Background: the belts of a tracked robot run over free rollers, each held from one side only. This part is the stub that a roller turns on. Fifty a year are needed.

Requirements, in mm from the mounting face:
- The roller's middle lies 29.5 out. Its two ball bearings are 15 × 28 × 7, and their outer faces are 28 apart.
- At its face, a bearing's inner ring is 19 across; nothing fixed may touch beyond that.
- One M8 screw comes through a 9 mm hole in the mounting face and reaches up to 14 into the part. The face is 22 wide at its narrowest.
- Load: 1100 N across the axis at the roller's middle, from belt tension and the robot's weight.
- The roller must come off for new bearings. Indoor use, some dust.

A cantilevered stub with one screw has two places to check: the step where the bearings begin, and the mounting face. C45 bar, turned and parted off, suits both.

The foot is 19 mm across, the most that the bearing's inner ring allows, and 15.5 mm long, so its shoulder sets the roller's place. Beyond it the shaft is 15 mm, with a circlip groove at 43.5 mm that holds both bearings and lets them off again.

At the shoulder the load has a lever of 14 mm: 1100 × 14 = 15.4 N m, or about 51 MPa in a 15 mm section with the M8 thread through it. At the face it is 32 N m. Keeping that joint closed all round needs about 11.5 kN of clamping, and an M8 screw of class 8.8 gives around 16 kN. The thread is 16 mm deep, so the longest screw does not bottom.

CAD program (build123d, mm):

```python
"""Roller axle. Its foot lies on z = 0."""

from build123d import *

THREAD = {2: 0.4, 3: 0.5, 4: 0.7, 5: 0.8, 6: 1.0, 8: 1.25, 10: 1.5, 12: 1.75, 20: 1.5}
LEAD_IN = 0.5
BEARINGS = {"626": (6, 19, 6), "6003": (17, 35, 10), "6203": (17, 40, 12), "6805": (25, 37, 7), "6902": (15, 28, 7), "6908": (40, 62, 12)}  # bore, outside, width
CIRCLIPS = {15: (14.3, 1, 18.5), 17: (16.2, 1, 21), 40: (37.5, 1.75, 46)}  # DIN 471: groove, thickness, outside
TUB_HALF = 123
TRACK_X = 152.5
ROLLER_W = 28
ROLLER_AXLE_D = 19
ROLLER_THREAD = 16
ROLLER_REACH = TRACK_X - TUB_HALF
DOWN = (Align.CENTER, Align.CENTER, Align.MAX)


def facing(x, y, z, way):
    """The place of a hole or screw whose mouth or head looks along way."""
    return Plane((x, y, z), z_dir=way).location


def half_section(*points):
    """A turned piece's outline as (radius, z); a third number chamfers that corner."""
    with BuildSketch(Plane.XZ) as sketch:
        Polygon(*[p[:2] for p in points], align=None)
        for r, z, *edge in points:
            if edge:
                chamfer(sketch.vertices().sort_by_distance((r, z, 0))[0], edge[0])
    return sketch.sketch


def plain(d, depth):
    """A hole from each current place, down its z."""
    Cylinder(d / 2, depth, align=DOWN, mode=Mode.SUBTRACT)


def tapped(d, depth):
    """A blind thread, drilled three pitches deeper."""
    plain(d, depth)
    plain(round(d - THREAD[d] + 0.01, 1), depth + 3 * THREAD[d])


r, shoulder, clip = BEARINGS["6902"][0] / 2, ROLLER_REACH - ROLLER_W / 2, ROLLER_REACH + ROLLER_W / 2
groove, thickness, _ = CIRCLIPS[2 * r]
with BuildPart() as part:
    revolve(half_section((0, 0), (ROLLER_AXLE_D / 2, 0, LEAD_IN), (ROLLER_AXLE_D / 2, shoulder), (r, shoulder), (r, clip), (groove / 2, clip), (groove / 2, clip + thickness + 0.1), (r, clip + thickness + 0.1), (r, clip + 3, LEAD_IN), (0, clip + 3)), Axis.Z)
    with Locations(facing(0, 0, 0, (0, 0, -1))):
        tapped(8, ROLLER_THREAD)

result = part.part
```
